This housing holds a robotic mower's 60 W cutter motor and slides 35 mm in a guide to set the cutting height. z = 0 is its underside.

- Motor: 52 mm across, 48 long, standing on z = 3. Pilot 21.8 × 1.2 mm; three M4 screws from below on a 36 mm circle at 60°, 180° and 300°. An O-ring 44 × 1.5 seals its face.
- Blade shield against z = 0: three 3.5 mm screws at radius 30.5, at 0°, 120° and 240°.
- Height nut on z = 101: three 2.9 mm screws at radius 42.5, at 60°, 180° and 300°.
- Guide: bore 74.2 mm at its top, 73.6 at its foot, 32 long; three slots at 60°, 180° and 300°, 4.5 narrowing to 3.9 mm, 41.4 mm deep from the axis at the top. At the lowest position its top edge is at z = 91 and must stop the cup.
- A rubber cuff of 36 mm inner radius wraps the lowest 7 mm.
- The motor's leads leave at 0°, near the top.
- 60,000 a year.

The cup carries a running motor and must keep its shape, so I choose glass-filled PA6, moulded with the mouth at the parting line.

Its size follows from the shield's screws. They need pillars 7.4 mm across at radius 30.5, which just clear the 26 mm radius of the motor and run into a 2.5 mm wall. Its outer radius is 37 mm at the mouth. From there the cup narrows by 0.5°, to 36.1 mm at the foot, where the cuff grips.

The floor is 3 mm thick. A groove 1.15 mm deep holds the O-ring outside the pilot and the motor's screws, so one ring seals them all.

Three outer ribs run in the guide's slots. They stop 21 mm above the underside, clear of the rubber. Over each rib a boss 10 mm high takes a nut screw, and its lower end is the stop at z = 91. A notch in the rim, 12 mm wide and 18 deep, lets the leads out.

The part in CadQuery (millimetres):

```python
"""Motor cup. Its underside is drawn at z = 21, so every height here is 21 more than in the brief."""

import math
import cadquery as cq

CUP_Z, CUP_R, CUP_WALL, CUP_DRAFT = (21, 122), 37, 2.5, 0.5
CUP_RIB, CUP_SCREW_R, NUT_SCREW_R = 4, 30.5, 42.5
CUT_MOTOR_PCD = 36
MOTOR_SEAL, MOTOR_GROOVE = (44, 1.5), 1.15
CUP_BOSS = 10
PILOT = {2.2: 1.75, 2.9: 2.3, 3.5: 2.8, 3.9: 3.1}


def taper(x0, x1, width, z0, z1, degrees=1, d=0):
    """A drafted block: its outline is d smaller all round at z0, and smaller still by its draft at z1."""
    end = d + abs(z1 - z0) * math.tan(math.radians(degrees))
    return (
        cq.Workplane("XY", origin=((x0 + x1) / 2, 0, z0))
        .rect(x1 - x0 - 2 * d, width - 2 * d)
        .workplane(offset=z1 - z0)
        .rect(x1 - x0 - 2 * end, width - 2 * end)
        .loft(ruled=True)
    )


def peg(d, z0, z1, degrees=0.6):
    """A round boss or core pin: d across at z0, smaller by its draft at z1."""
    height = abs(z1 - z0)
    return cq.Solid.makeCone(
        d / 2,
        d / 2 - height * math.tan(math.radians(degrees)),
        height,
        cq.Vector(0, 0, z0),
        cq.Vector(0, 0, math.copysign(1, z1 - z0)),
    )


def three(r, first=0, z=0):
    return cq.Workplane("XY", origin=(0, 0, z)).polarArray(r, first, 360, 3)


def cup_body(w):
    return cq.Workplane(obj=peg(2 * (CUP_R - w), CUP_Z[1], CUP_Z[0] + 3 * bool(w), CUP_DRAFT))


def cup_notch(d=0):
    """The motor's leads leave here."""
    return taper(CUP_R - 6, CUP_R + 3, 12, CUP_Z[1] + 1, CUP_Z[1] - 18 - d, 3, -d)


z0, z1 = CUP_Z
cup = cup_body(0)

# run in the guide
rib = taper(CUP_R - 2, CUP_R + 3.8, CUP_RIB, z1, z0 + 21, CUP_DRAFT, -0.2)
for k in range(3):
    cup = cup.union(rib.rotate((0, 0, 0), (0, 0, 1), 60 + 120 * k))

nut_boss = peg(6.6, z1, z1 - CUP_BOSS)
cup = cup.union(three(NUT_SCREW_R, 60).eachpoint(lambda loc: nut_boss.moved(loc)))

screw_boss = peg(7.4, z0, z0 + 13)
cavity = cup_body(CUP_WALL).cut(three(CUP_SCREW_R).eachpoint(lambda loc: screw_boss.moved(loc)))
cup = cup.cut(cavity)

# O-ring round the pilot and the screws
bore, cord = MOTOR_SEAL
groove = (
    cq.Workplane("XZ")
    .moveTo((bore + cord) / 2, z0 + 3 - MOTOR_GROOVE / 2)
    .rect(cord + 0.6, MOTOR_GROOVE)
    .revolve(360, (0, 0, 0), (0, 1, 0))
)
cup = cup.cut(groove)

cup = (
    cup.cut(cq.Workplane("XY", origin=(0, 0, z0)).circle(22 / 2).extrude(3))
    .cut(cup_notch())
    .cut(three(CUT_MOTOR_PCD / 2, 60, z0).circle(4.5 / 2).extrude(3))
    .cut(three(CUP_SCREW_R, 0, z0).circle(PILOT[3.5] / 2).extrude(11.5))
    .cut(three(NUT_SCREW_R, 60, z1).circle(PILOT[2.9] / 2).extrude(-8.5))
)

result = cup
```
